The tilting body at the end of a welding robot's arm, holding the last motor and reducer. Datum: where the tilt axis (Y, left) crosses the tool axis (X, forward).

- It tilts ±130° in a slot 80 mm wide, whose end is 63 mm behind the axis and falls back to 106 mm at Z ±62. A rear cap, 14 mm high with its gasket, takes four M3 screws, 47 mm square.
- Left: reducer output at Y 32, Ø38, six M4 on Ø26, 3 mm pin 13 mm forward; seal 45 × 55 × 4 around it.
- Right: bearing 25 × 37 × 7, Y −36 to −29, on a fixed trunnion that widens to Ø38 at Y −38.3. A cable bush, Ø34.2, is glued in behind the bearing, Y −27.5 to −20.
- Motor: 40 mm square, Ø54 over corners, X 52 to −48, fitted from the front. A Ø9 socket stands 6 mm off its right side at X 0.
- Front: Ø62 adapter seated at X 52, then a Ø62 reducer; eight M3 on Ø55.
- Ø5 zero pin from the left, 36.5 mm above the axis.
- Peak torque 29 N m; spatter; 300 a year.

This is a box round a motor with seats on four sides, and it must be light. I make it a cored A356 sand casting, heat-treated to T6 and milled from those sides. As cast, the alloy would yield under the tilt drive's screws.

The motor's room is cored at 39 mm and milled to 44 mm square from both ends. A cast wall isn't true enough for the 2 mm left beside the motor. Outside, the box is just under 60 mm square, so its walls are 7 to 8 mm. It is 76 mm wide at the tilt axis, with 2 mm to the slot on each side, and ends at X −38, so the motor's tail reaches into the cap.

A Ø62 bore from the front seats the adapter and centres the reducer. A groove 14 mm wide beside the motor lets its socket slide in.

The six M4 screws are driven from inside, through a Ø34.5 opening behind the right bearing, before the motor goes in. The aluminium under their heads limits them to about 3.5 kN each, or 155 N/mm². Their friction then holds 6 × 3500 × 0.15 × 0.013 = 41 N m against 29.

CAD program (build123d, mm):

```python
"""Wrist housing."""

import functools
import math
from collections import namedtuple
from build123d import *

STOCK = 3     # left on cast faces that are machined
DRAFT = 1.5
PRINT = 30    # a core's seat in the sand
PRESS = 0.02  # a dowel or a bearing in aluminium
GAP = 0.3     # beside a face that is clamped, so that it alone bears
LEAD = 0.5    # lead-in chamfer
ZERO_PIN = 5
PITCH = {3: 0.5, 4: 0.7, 5: 0.8, 6: 1, 8: 1.25, 10: 1.5, 12: 1.75, 14: 2, 16: 2}
TAP_DRILL = {3: 2.5, 4: 3.3, 5: 4.2, 6: 5, 8: 6.8, 10: 8.5, 12: 10.2, 14: 12, 16: 14}
CLEAR = {3: 3.4, 4: 4.5, 5: 5.5, 6: 6.6, 8: 9, 10: 11, 12: 13.5, 16: 18}
Cut = namedtuple("Cut", "face w h r depth over lead root", defaults=[0])  # a rounded rectangle or a circle, from over the face to depth under it; root: its floor's fillet
Spigot = namedtuple("Spigot", "face d depth")  # a round seat, cut from the outside
Holes = namedtuple("Holes", "face spots d depth kind")  # kind: drill, flat, point (blind, as the drill leaves it), ream, ream through, tap (blind) or nut (tapped through)


def on_x(x, y=0, z=0):
    return Plane((x, y, z), (0, 1, 0), (1, 0, 0))


def on_y(y, x=0, z=0):
    return Plane((x, y, z), (1, 0, 0), (0, 1, 0))


def on_z(z, x=0, y=0):
    return Plane((x, y, z), (1, 0, 0), (0, 0, 1))


def back(plane, z=0):
    """The plane z further along its normal, looking the other way."""
    return Plane(plane.offset(z).origin, plane.x_dir, -plane.z_dir)


def polar(r, angle):
    return r * math.cos(math.radians(angle)), r * math.sin(math.radians(angle))


def ring(circle, count, start=None):
    """Spots on a bolt circle; they straddle the x axis unless start says otherwise."""
    return [polar(circle / 2, (180 / count if start is None else start) + 360 * k / count) for k in range(count)]


def grid(w, h, x=0, y=0):
    return [(x + a * w / 2, y + b * h / 2) for a, b in ((1, 1), (-1, 1), (-1, -1), (1, -1))]


def bore(face, d, depth, lead=LEAD, over=0):
    return Cut(face, d, d, d / 2, depth, over, lead)


def spot(face, d, over=2 * STOCK):
    return Cut(face, d, d, d / 2, 0, over, 0)


def flat(face, w, h, r=10, over=2 * STOCK):
    return Cut(face, w, h, r, 0, over, 0)


def pocket(face, w, h, r, depth, root=0):
    return Cut(face, w, h, r, depth, 0, 0, root)


def clear(face, spots, size, depth):
    return Holes(face, spots, CLEAR[size], depth, "drill")


Motor = namedtuple("Motor", "frame corner length flange pilot pilot_h circle screw shaft shaft_l key cap cap_l sockets")
MOTOR_40 = Motor(40, 54, 100, 8, 30, 2.5, 46, 4, 8, 25, 0, 38, 22, ())
Wave = namedtuple("Wave", "output nose nose_z flange flange_z length circle screw bolt_circle shaft shaft_z hollow recess dowel dowel_r")
WAVE_5 = Wave(38, 45, 3, 62, 16, 27, 55, 3, 26, 8, 41, 0, 0, 3, 13)
WAVE_6 = Wave(38, 45, 3, 62, 16, 27, 55, 3, 16, 16, 30.5, 0, 28, 3, 10.5)  # open at the rear, so that it lifts off its motor
WAVE_SCREWS = 8
OUTPUT_SCREWS = 6
OUTPUT_5_Y = 32
OUTPUT_6_X = 85


def wave_dowel(face, w, kind="ream"):
    """The hole for the pin that clocks a piece on a strain-wave reducer's output; half of the pin lies in each."""
    return Holes(face, [(w.dowel_r, 0)], w.dowel, w.dowel + 2.5, kind)


SLOT_Y = 40
BEARING_5 = (25, 37, 7)
SEAL_5 = (WAVE_5.nose, 55, 4)
ZERO_5 = [(0, -36.5)]  # above the axis: the second direction of on_y points down
TRUNNION_D = 38
WRIST_BOX, WRIST_CORNER, WRIST_REAR, WRIST_HUB_R, WRIST_NOSE_R = 58, 8, -38, 45, 38
WRIST_ROOM, ROOM_CORNER, ROOM_CORE, ROOM_MEET_X, HUB_ROOM = 44, 7, 39, 6, 41  # motor 6's room is cored small and milled from both ends: 2 mm clear at its flats, 1.2 at its corners
WRIST_HALF, WRIST_LEFT, WRIST_RIGHT = SLOT_Y - 2, OUTPUT_5_Y + 2, 4 - SLOT_Y
DRIVER_WAY, LEAD_WAY = 34.5, (8.5, 14)  # the groove, from the nose, along which motor 6's socket slides in: depth beside the motor, and width
ADAPTER_T = 6
WRIST_FRONT = OUTPUT_6_X - WAVE_6.flange_z
MOTOR_6 = back(on_x(OUTPUT_6_X - WAVE_6.length - ADAPTER_T))
REAR_CAP_SCREWS = grid(47, 47)
WRIST_CUTS = {
    "front face": spot(on_x(WRIST_FRONT - GAP), 2 * WRIST_NOSE_R + 10),
    "reducer pilot": bore(on_x(WRIST_FRONT - GAP), WAVE_6.flange, WRIST_FRONT - GAP - MOTOR_6.origin.X),
    "front room": pocket(back(MOTOR_6), WRIST_ROOM, WRIST_ROOM, ROOM_CORNER, MOTOR_6.origin.X - ROOM_MEET_X),
    "socket groove": pocket(on_x(MOTOR_6.origin.X, -MOTOR_40.frame / 2), 2 * LEAD_WAY[0], LEAD_WAY[1], LEAD_WAY[1] / 2, MOTOR_6.origin.X - ROOM_MEET_X),
    "rear room": pocket(back(on_x(WRIST_REAR)), WRIST_ROOM, WRIST_ROOM, ROOM_CORNER, ROOM_MEET_X - WRIST_REAR),
    "reducer screws": Holes(back(MOTOR_6), ring(WAVE_6.circle, WAVE_SCREWS), 3, 7, "tap"),
    "rear face": flat(back(on_x(WRIST_REAR)), 2 * WRIST_HALF + 14, WRIST_BOX + 14),
    "cap screws": Holes(back(on_x(WRIST_REAR)), REAR_CAP_SCREWS, 3, 7, "tap"),
    "seal seat": bore(on_y(WRIST_HALF), SEAL_5[1], WRIST_HALF - WRIST_LEFT),
    "zero pin": Holes(on_y(WRIST_HALF), ZERO_5, ZERO_PIN, 8, "ream"),
    "output dowel": wave_dowel(on_y(OUTPUT_5_Y), WAVE_5),
    "output pilot": bore(on_y(WRIST_LEFT), WAVE_5.output, WRIST_LEFT - OUTPUT_5_Y),
    "output screws": clear(on_y(OUTPUT_5_Y), ring(WAVE_5.bolt_circle, OUTPUT_SCREWS), 4, 5),
    "right recess": bore(back(on_y(-WRIST_HALF)), TRUNNION_D + 4, WRIST_HALF + WRIST_RIGHT, 0),
    "bearing seat": bore(back(on_y(WRIST_RIGHT)), BEARING_5[1] - PRESS, BEARING_5[2]),
    "driver way": bore(back(on_y(WRIST_RIGHT)), DRIVER_WAY, 16, 0),
    "output heads": Holes(back(on_y(HUB_ROOM / 2)), ring(WAVE_5.bolt_circle, OUTPUT_SCREWS), 7.5, OUTPUT_5_Y - 5 - HUB_ROOM / 2, "flat"),
}


def outline(points, plane=Plane.XY):
    """A sketch through corners (u, v) or (u, v, radius)."""
    with BuildSketch(plane) as sketch:
        Polygon(*[p[:2] for p in points], align=None)
        for p in points:
            if len(p) > 2:
                fillet(sketch.vertices().sort_by_distance((p[0], p[1], 0))[0], p[2])
    return sketch.sketch


def rounded(plane, w, h, r):
    """A sketch of a rounded rectangle, a slot or a circle."""
    with BuildSketch(plane) as sketch:
        if w == h == 2 * r:
            Circle(r)
        elif min(w, h) == 2 * r:
            SlotOverall(max(w, h), 2 * r, rotation=0 if w > h else 90)
        else:
            RectangleRounded(w, h, r)
    return sketch.sketch


def turned(profile, at=Plane.XY, mode=Mode.ADD):
    """Revolves corners (radius, height) about the plane's normal."""
    return revolve(outline(profile, Plane(at.origin, at.x_dir, -at.y_dir)), Axis(at.origin, at.z_dir), mode=mode)


def sleeve(inside, outside, z0, z1, at=Plane.XY, mode=Mode.ADD):
    """A tube, or a plain cylinder, by its diameters."""
    return turned([(inside / 2, z0), (outside / 2, z0), (outside / 2, z1), (inside / 2, z1)], at, mode)


def block(plane, w, h, r, height, mode=Mode.ADD, taper=0):
    return extrude(rounded(plane, w, h, r), height, taper=taper, mode=mode)


def lean(length):
    """What the draft takes off over a length."""
    return length * math.tan(math.radians(DRAFT))


def ream_drill(d):
    return round(d - (0.2 if d <= 13 else 0.5), 1)


def drill_depth(holes):
    """How far the drill's full diameter goes under a blind thread or reamed hole."""
    return holes.depth + (3 * PITCH[holes.d] if holes.kind == "tap" else 1.5)


def hole_shape(holes):
    r, depth = holes.d / 2, holes.depth
    profile = [(0, 0), (r, 0), (r, -depth)]
    if holes.kind in ("tap", "ream"):
        core, deep = TAP_DRILL[holes.d] / 2 if holes.kind == "tap" else ream_drill(holes.d) / 2, drill_depth(holes)
        return profile + [(core, -depth), (core, -deep), (0, -deep - 0.6 * core)]
    return profile + [(0, -depth - (0.6 * r if holes.kind == "point" else 0))]


def machine(*features):
    """Takes faces, bores, pockets and hole patterns out of the piece that is being built."""
    for f in features:
        if isinstance(f, Holes):
            with BuildPart(mode=Mode.PRIVATE) as tool:
                turned(hole_shape(f))
            with Locations(*[f.face * Pos(*s) for s in f.spots]):
                add(tool.part, mode=Mode.SUBTRACT)
        elif isinstance(f, Spigot):
            r = f.d / 2
            turned([(r - LEAD, 0), (r, -LEAD), (r, -f.depth), (r + 2 * STOCK, -f.depth), (r + 2 * STOCK, 0)], f.face, Mode.SUBTRACT)
        elif f.root:
            with BuildPart(mode=Mode.PRIVATE) as tool:
                block(f.face.offset(-f.depth), f.w, f.h, f.r, f.depth)
                fillet(tool.faces().sort_by(Axis(f.face.origin, f.face.z_dir))[0].edges(), f.root)
            add(tool.part, mode=Mode.SUBTRACT)
        elif f.lead:
            turned([(0, 0), (f.r + f.lead, 0), (f.r, -f.lead), (f.r, -f.depth), (0, -f.depth)], f.face, Mode.SUBTRACT)
        else:
            block(f.face.offset(-f.depth), f.w, f.h, f.r, f.depth + f.over, Mode.SUBTRACT)


def between(x0, x1, far=300):
    """All that lies between two end faces, which fall back from the parting y = 0 by the draft."""
    corners = [(x0, 0), (x0 + lean(far), -far), (x1 - lean(far), -far), (x1, 0), (x1 - lean(far), far), (x0 + lean(far), far)]
    return Solid.extrude(outline(corners, on_z(-far)).faces()[0], (0, 0, 2 * far))


@functools.cache
def wrist_casting():
    half, rear, front = WRIST_BOX / 2 + 0.8, WRIST_REAR - STOCK, WRIST_FRONT + STOCK
    with BuildPart() as casting:
        corners = [(0, half), (half, half - 0.8, WRIST_CORNER), (half, 0.8 - half, WRIST_CORNER), (0, -half), (-half, 0.8 - half, WRIST_CORNER), (-half, half - 0.8, WRIST_CORNER)]
        extrude(outline(corners, on_x(rear - 2)), 50 - rear, dir=(1, 0, 0))
        turned([(0, 10), (WRIST_NOSE_R - 2, 10), (WRIST_NOSE_R, 46), (WRIST_NOSE_R, front + 2), (0, front + 2)], on_x(0))
        side = WRIST_HUB_R - lean(WRIST_HALF)
        turned([(0, -WRIST_HALF), (side, -WRIST_HALF, 2), (WRIST_HUB_R, 0), (side, WRIST_HALF, 2), (0, WRIST_HALF)], on_y(0))
        add(between(rear, front), mode=Mode.INTERSECT)
    return casting.part


@functools.cache
def wrist_cores():
    with BuildPart() as motor_room:
        half, hub, r = ROOM_CORE / 2, HUB_ROOM / 2, WAVE_6.flange / 2 - 2
        corners = [(0, half + 0.6), (half, half, 6), (half, -half, 6), (0, -half - 0.6), (-half, -half, 6), (-half, half, 6)]
        extrude(outline(corners, on_x(WRIST_REAR - PRINT)), WRIST_FRONT - WRIST_REAR + PRINT, dir=(1, 0, 0))
        sleeve(0, 2 * r, MOTOR_6.origin.X + 2, WRIST_FRONT + PRINT, on_x(0))
        turned([(0, -hub), (WRIST_HUB_R - 11, -hub, 4), (WRIST_HUB_R - 10, 0), (WRIST_HUB_R - 11, hub, 4), (0, hub)], on_y(0))
        add(between(WRIST_REAR - PRINT + 1, WRIST_FRONT + PRINT - 1), mode=Mode.INTERSECT)
    return (motor_room.part,)


casting = wrist_casting()
cores = wrist_cores()
cuts = WRIST_CUTS

with BuildPart() as piece:
    add(casting)
    for core in cores:
        add(core, mode=Mode.SUBTRACT)
    machine(*cuts.values())

result = piece.part
```
